- Links a sloping brace from a forklift's mast to the side of its overhead guard.
- Datum: the bolt's axis where it meets the brace's seating face. x points out from the truck, y up along the brace, z toward the brace.
- Guard: a flat steel side face at x −35, made of a post and the beam on top of it, both tubes with 5 mm walls, to which the ear is welded; their seam crosses at about y −23.
- Brace: its end is a solid 35 mm square lying on the seat, with a reamed 17 mm hole for an M16 fitted bolt. The nut goes on the opposite side.
- Pull or push along the brace: 20 kN, changing as the mast sways.
- Stored loads pass at x 335.
- Indoor use; 400 a year.

A short, thick lug suits a force that acts 35 mm off the guard. It is cut from 20 mm S235 plate, and the hole is reamed to 17 mm with the brace so that the fitted bolt has no play when the force reverses.

The root is 90 wide and tapers to 60 at the free end. That width bridges the seam, so both post and beam take the pull. Bending there is 20,000 × 35 = 0.7 kN m, only 26 MPa.

Twist matters more. The brace's middle lies 17.5 above the seat and the plate's middle 10 below it, so 20 kN twists the ear with 550 N m: about 63 MPa between the guard and the hole. The bolt presses 20,000 / (17 × 20) = 59 MPa on its hole.

The ear ends 28 beyond the bolt, with corners rounded by 25 for people who reach past.

The part in build123d (millimetres):

```python
"""Guard ear."""

from build123d import *

HALF = 598
SKIN = 3
SIDE_T = 40
SIDE_OUT = HALF - SKIN
SIDE_IN = SIDE_OUT - SIDE_T
BRACE_LOW = (590, 500, 2305)
EAR = (60, 20)
EAR_ROOT = 90
EAR_END = 28
FITTED_D = 17
CUT = Mode.SUBTRACT
STAND = (Align.CENTER, Align.CENTER, Align.MIN)
HERE = Location()


def figure(plane, points):
    """A polygon; a third number rounds its corner."""
    with BuildSketch(plane) as sketch:
        Polygon(*[p[:2] for p in points], align=None)
        for x, y, *radius in points:
            if radius and radius[0]:
                fillet(sketch.vertices().sort_by_distance((x, y, 0))[0], radius[0])
    return sketch.sketch


def drum(places, d, z0, z1, mode=Mode.ADD):
    """A cylinder from z0 to z1 at each place."""
    with Locations(*[place * Pos(0, 0, min(z0, z1)) for place in (places if isinstance(places, list) else [places])]):
        Cylinder(d / 2, abs(z1 - z0), align=STAND, mode=mode)


reach = BRACE_LOW[0] - SIDE_IN

width, t = EAR
with BuildPart() as part:
    extrude(figure(Plane.XY, [(-reach, -EAR_ROOT / 2), (EAR_END, -width / 2, 25), (EAR_END, width / 2, 25), (-reach, EAR_ROOT / 2)]), -t)
    drum(HERE, FITTED_D, 0, -t, CUT)

result = part.part
```
